- Body of a chip test site: holds two contact jaws, their solenoids, a chip guide and a stop.
- Datum: chip centre; x across, y down, z = 0 at the chip's back, the housing lying behind it at negative z.
- Jaws: 8 mm thick, 26 wide, inner faces at x = ±10 when shut; each opens 2.4 outwards. Their feet reach z = −17.85. An M3 set screw from behind, at x = ±15 when shut, holds each to its solenoid's plunger.
- Jaw solenoids: 20 × 40 mm, nose M10 × 1, 6 long, on x at z = −11; 9 N, up to 90 °C. Side plates stand at x = ±77.
- Springs push each jaw inwards with up to 6 N, bearing on the housing.
- Guide: 6 mm wide, back at z = −12, M3 threads at y = −19 and −10; M4 sensor through it at y = −2, with a nut 7 mm across flats on the guide's back.
- Stop solenoid, same nose, from behind at y = 11.1; its 3 mm pin passes through housing and guide.
- Four M4 posts at x = ±25, y = −18 and 15.
- Must insulate live contacts. 100 a year.

Live contacts move beside metal solenoids, so the body itself should insulate. Phenolic laminate does, bears the coils' 90 °C and mills from plate without a mould.

The block is 60 × 45 × 23 mm. At 60 wide, with 40 mm solenoids on both sides, 7 mm is left to each side plate for the wires. Each jaw has a pocket 10.4 mm long, its 8 mm plus the 2.4 mm stroke, so the pocket's ends are the jaw's stops. The pocket is 31 mm wide, which keeps the cutter's corner radii away from the jaw. Outside it, 9.6 mm of wall takes the solenoid's thread and the springs' thrust.

The guide sits in a 6.1 mm groove, 9 mm deep, that holds it upright. A 9 mm well gives the sensor room. Two holes from behind reach the jaws' set screws, so a jaw comes off its plunger without stripping the block.

The model, in build123d:

```python
"""Contactor housing."""

import math
from build123d import *

X, Y, Z = Vector(1, 0, 0), Vector(0, 1, 0), Vector(0, 0, 1)
UP = (Align.CENTER, Align.CENTER, Align.MIN)
DOWN = (Align.CENTER, Align.CENTER, Align.MAX)
PITCH = {2.5: 0.45, 3: 0.5, 4: 0.7, 5: 0.8, 6: 1, 10: 1, 12: 1.5}  # M10 and M12 are fine threads; the solenoids' noses are M10 x 1
CLEAR = {2.5: 2.7, 3: 3.4, 4: 4.5, 5: 5.5, 6: 6.6}
PACKAGE_LENGTH = 19.2
RAIL_WIDTH = 6
NOSE_D = 10
NOSE_LENGTH = 6
PIN_D = 3
SOLENOID_SEAT = -26
HOUSING_HALF, HOUSING_Y, HOUSING_BACK = 30, (-24, 21), -3
HOUSING_POSTS = [(x, y) for x in (-25, 25) for y in (-18, 15)]
GUIDE_BACK = -12
GUIDE_HOLES = (-19, -10)
RAIL_PLAY = 0.1
STOP_Y, SITE_SENSOR_Y = (PACKAGE_LENGTH + PIN_D) / 2, -2
SENSOR_WELL = 9
JAW_X = (10, 18)
JAW_HALF = 13
JAW_FLOOR = -18
JAW_AXIS = -11
JAW_STROKE = 2.4
JAW_LOCK = 15


def level(points, z):
    return [(x, y, z) for x, y in points]


def facing(point, out):
    """A place whose z points along out."""
    return Plane(point, x_dir=Y if abs(Vector(out).X) > 0.5 else X, z_dir=out).location


def block(x0, x1, y0, y1, z0, z1, mode=Mode.ADD):
    with Locations(((x0 + x1) / 2, (y0 + y1) / 2, (z0 + z1) / 2)):
        Box(abs(x1 - x0), abs(y1 - y0), abs(z1 - z0), mode=mode)


def drill(d, mouths, out, depth):
    with Locations(*[facing(p, out) for p in mouths]):
        Cylinder(d / 2, depth, align=DOWN, mode=Mode.SUBTRACT)


def tap_blind(size, mouths, out, depth):
    """A thread to depth, in a core hole that is three pitches deeper and ends in the drill's point."""
    core, floor = size - PITCH[size], depth + 3 * PITCH[size]
    drill(size, mouths, out, depth)
    drill(core, mouths, out, floor)
    with Locations(*[facing(Vector(p) - Vector(out) * floor, -Vector(out)) for p in mouths]):
        Cone(core / 2, 0, core / 2 * math.tan(math.radians(20)), align=UP, mode=Mode.SUBTRACT)


def window(x0, x1, y0, y1, radius, plane, depth):
    with BuildSketch(plane) as outline:
        with Locations(((x0 + x1) / 2, (y0 + y1) / 2)):
            RectangleRounded(x1 - x0, y1 - y0, radius)
    extrude(outline.sketch, amount=depth, mode=Mode.SUBTRACT)


def channels(lanes, width, y0, y1, z0, z1):
    with Locations(*[(x, 0, 0) for x in lanes]):
        block(-width / 2, width / 2, y0, y1, z0, z1, Mode.SUBTRACT)


thick = HOUSING_BACK - SOLENOID_SEAT
with BuildPart() as housing:
    with BuildSketch(Plane.XY.offset(SOLENOID_SEAT)):
        with Locations((0, sum(HOUSING_Y) / 2)):
            RectangleRounded(2 * HOUSING_HALF, HOUSING_Y[1] - HOUSING_Y[0], 2)
    extrude(amount=thick)
    channels([0], RAIL_WIDTH + RAIL_PLAY, *HOUSING_Y, GUIDE_BACK, HOUSING_BACK)
    for s in (-1, 1):
        window(*sorted((s * JAW_X[0], s * (JAW_X[1] + JAW_STROKE))), -JAW_HALF - 2.5, JAW_HALF + 2.5, 2.2, Plane.XY.offset(HOUSING_BACK), JAW_FLOOR - HOUSING_BACK)
        drill(NOSE_D, [(s * HOUSING_HALF, 0, JAW_AXIS)], X * s, HOUSING_HALF - JAW_X[1] - JAW_STROKE)
        drill(CLEAR[3], [(s * JAW_LOCK, 0, SOLENOID_SEAT)], -Z, JAW_FLOOR - SOLENOID_SEAT)  # the way to the jaw's set screw
    tap_blind(4, level(HOUSING_POSTS, HOUSING_BACK), Z, 10)
    drill(SENSOR_WELL, [(0, SITE_SENSOR_Y, HOUSING_BACK)], Z, thick)
    drill(CLEAR[3], [(0, y, HOUSING_BACK) for y in (*GUIDE_HOLES, STOP_Y)], Z, thick)
    tap_blind(NOSE_D, [(0, STOP_Y, SOLENOID_SEAT)], -Z, NOSE_LENGTH + 1.5)

result = housing.part
```
